- Carries the small motor that turns a robot's forearm through a toothed belt.
- Datum: the forearm axis; up is positive.
- Four posts with M6 threads at (±52, 40) and (±52, 60) mm.
- Motor: axis at (0, 57.5), 60 mm square, 50 mm pilot 3 high, flange 7 thick, M5x12 screws on a 70 circle. It sits behind the part, and its shaft points forward through it.
- The belt must be tensioned by moving the motor up or down a little.
- Cables, a bundle of 14 mm, run along the forearm axis.
- The finished drive is pushed into its housing through a round opening of 187 mm about the same axis.
- Load: 1.6 kg of motor and about 190 N of belt pull.
- 1,000 a year.

This is a flat part under a light load, so it is laser cut from 5 mm S235 and zinc plated.

The opening sets the outline. A rectangle 122 mm wide that reached the motor's top edge at 87.5 mm would have corners 107 mm from the axis, but only 93.5 mm are free. I cut the upper corners off, and the farthest point is then about 92 mm out with the posts in the middle of their slots. With the plate slid up to the end of its travel it would be 93.5 mm out and no gap would be left, but the belt stops it well short of that. At 57.5 mm between centres, two straight runs of 56.2 mm, 113.3 mm round the 40-tooth pulley and 54.2 mm round the 25-tooth one make 280 mm, which is the belt's 56 teeth of 5 mm. So it is taut with the posts near the middle of their slots; stretch and tolerance lift the plate by some tenths, and about 1 mm stays free as the drive goes in. The lower edge stops 25 mm above the axis and leaves the cables free.

The four post holes are slots with 3 mm of upright travel. The motor and plate slide together to tension the belt, and the M6 screws then clamp them.

The motor's screws thread straight into the plate. Less the 7 mm flange, 5 mm of each M5x12 is left, so the screws end flush with the front. The 50.4 mm hole clears the motor's pilot.

The part in CadQuery (millimetres):

```python
"""J4 motor plate."""

from math import cos, radians, sin
import cadquery as cq

CLEARANCE = {3: 3.4, 4: 4.5, 5: 5.5, 6: 6.6, 8: 9, 10: 11, 12: 13.5}


class Servo:
    """A housed AC servo motor. Lengths run from the flange's face."""

    def __init__(self, frame, pilot, pilot_high, pcd, screw, flange, shaft, shaft_long, key, key_at,
                 rotor, stator_end, brake_end, length, cap, power_at, signal_at):
        self.frame = frame
        self.pilot = pilot
        self.pilot_high = pilot_high
        self.pcd = pcd
        self.screw = screw
        self.flange = flange
        self.shaft = shaft
        self.shaft_long = shaft_long
        self.key = key
        self.key_at = key_at
        self.rotor = rotor
        self.stator_end = stator_end
        self.brake_end = brake_end
        self.length = length
        self.cap = cap
        self.power_at = power_at
        self.signal_at = signal_at


WRIST_MOTOR = Servo(60, 50, 3, 70, 5, 7, 14, 30, 5, 19, 30, 80, 104, 130, 54, 93, 116)  # turns the forearm
MOTOR_PLATE = 5
J4_BELT = (40, 25, 56, 57.5, 9)  # teeth at the reducer, at the motor, on the belt; centres; width


def polar(radius, angle):
    return radius * cos(radians(angle)), radius * sin(radians(angle))


def ring(pcd, count, start=0.0):
    return [polar(pcd / 2, start + 360 * k / count) for k in range(count)]


def grid(wide, high, at=(0, 0)):
    return [(at[0] + i * wide / 2, at[1] + j * high / 2) for i, j in ((1, 1), (-1, 1), (-1, -1), (1, -1))]


def motor_ring(motor):
    return ring(motor.pcd, 4, 45)


J4_POSTS = grid(104, 20, (0, 50))

J4_PLATE_TAPS = [(u, v + J4_BELT[3]) for u, v in motor_ring(WRIST_MOTOR)]

plate = (
    cq.Workplane("XY")
    .polyline([(-61, 25), (61, 25), (61, 66), (29, 87.5), (-29, 87.5), (-61, 66)])
    .close()
    .extrude(MOTOR_PLATE)
)
plate = plate.edges("|Z and (not >Y)").fillet(4)
plate = plate.edges("|Z and >Y").fillet(3)

# slots to tension the belt
slots = (
    cq.Workplane("XY")
    .pushPoints(J4_POSTS)
    .slot2D(3 + CLEARANCE[6], CLEARANCE[6], 90)
    .extrude(MOTOR_PLATE)
)
pilot = (
    cq.Workplane("XY")
    .center(0, J4_BELT[3])
    .circle((WRIST_MOTOR.pilot + 0.4) / 2)
    .extrude(MOTOR_PLATE)
)
taps = cq.Workplane("XY").pushPoints(J4_PLATE_TAPS).circle(5 / 2).extrude(MOTOR_PLATE)

result = plate.cut(slots).cut(pilot).cut(taps)
```
